The front of a clinic chair's seat frame needs a piece that joins three sockets to the frame and closes it toward the patient's legs. Sizes are from the seat's turning axis. The frame's side tubes are 45 mm high, with outer faces 234 mm to each side, and begin 160 mm in front of the axis. Two sockets face sideways, their mouths level with those faces and their centres 175 mm forward. A third faces forward on the middle line, with its mouth 226 mm forward. Each takes a 25 mm square bar at the tubes' mid-height. A handhold in a side socket may be loaded with 800 N downward, 62 mm outside the mouth and 149 mm behind the socket's centre. 300 a year, for indoor use.

One strip can wrap round all three mouths. It is 4 mm S235, laser cut and folded twice into a U, 476 mm wide outside and 120 mm deep. It is as high as the side tubes, 45 mm, so its edges line up with them for welding.

Each leg runs back to 110 mm in front of the axis and so laps 50 mm over its side tube. The handhold twists its socket with 800 N x 149 mm = 119 N m and bends it with 50 N m. The lap carries part of that into the tube, so the weld between socket and tube end isn't alone.

Three openings, 27 mm square with 2 mm corners, let the bars through with 1 mm on each side, so that the bars bear on the sockets alone and spare the apron's paint. In a socket's 25.4 mm bore a bar can shift by 0.2 mm, and paint takes up to 0.1 mm. That leaves 0.7 mm for folds and welds, which can stray by 0.5 mm; with 25.6 mm openings nothing would be left. The openings are cut in the flat blank, about 703 mm long. The folds have a 4 mm inner radius, which leaves no sharp upright corner at the patient's calves. The strip's upper and lower edges come sharp from the laser, though, where a bent leg can press on them. Before painting, all edges on the outer face, with those of the openings, are therefore rounded to 1 mm.

The part in CadQuery (millimetres):

```python
"""Seat apron."""

import cadquery as cq

SLIDE = (25, 25, 2.5)
FRAME = (30, 45, 2.3)
SEAT_HALF = 238
SEAT_FRONT = -230
APRON_T = 4
SIDE_SOCKET_Y = -175


def tray(half, front, r):
    """A block from the front back to the apron's ends, with its front corners rounded."""
    return (
        cq.Workplane("XY")
        .box(2 * half, -110 - front, FRAME[1], centered=(True, False, True))
        .translate((0, front, 0))
        .edges("|Z and <Y")
        .fillet(r)
    )


mouth = SLIDE[0] + 2
opening = cq.Sketch().rect(mouth, mouth).vertices().fillet(2)

apron = tray(SEAT_HALF, SEAT_FRONT, 2 * APRON_T).cut(
    tray(SEAT_HALF - APRON_T, SEAT_FRONT + APRON_T, APRON_T)
)
apron = apron.cut(
    cq.Workplane("XZ", origin=(0, SEAT_FRONT + APRON_T, 0)).placeSketch(opening).extrude(APRON_T)
)
apron = apron.cut(
    cq.Workplane("YZ", origin=(0, SIDE_SOCKET_Y, 0)).placeSketch(opening).extrude(SEAT_HALF, both=True)
)
# All edges on the outer face are rounded; each fillet runs on along the folds and round the openings' corners
apron = apron.faces("<X or >X or <Y").edges("|X or |Y or >Y").fillet(1)

result = apron
```
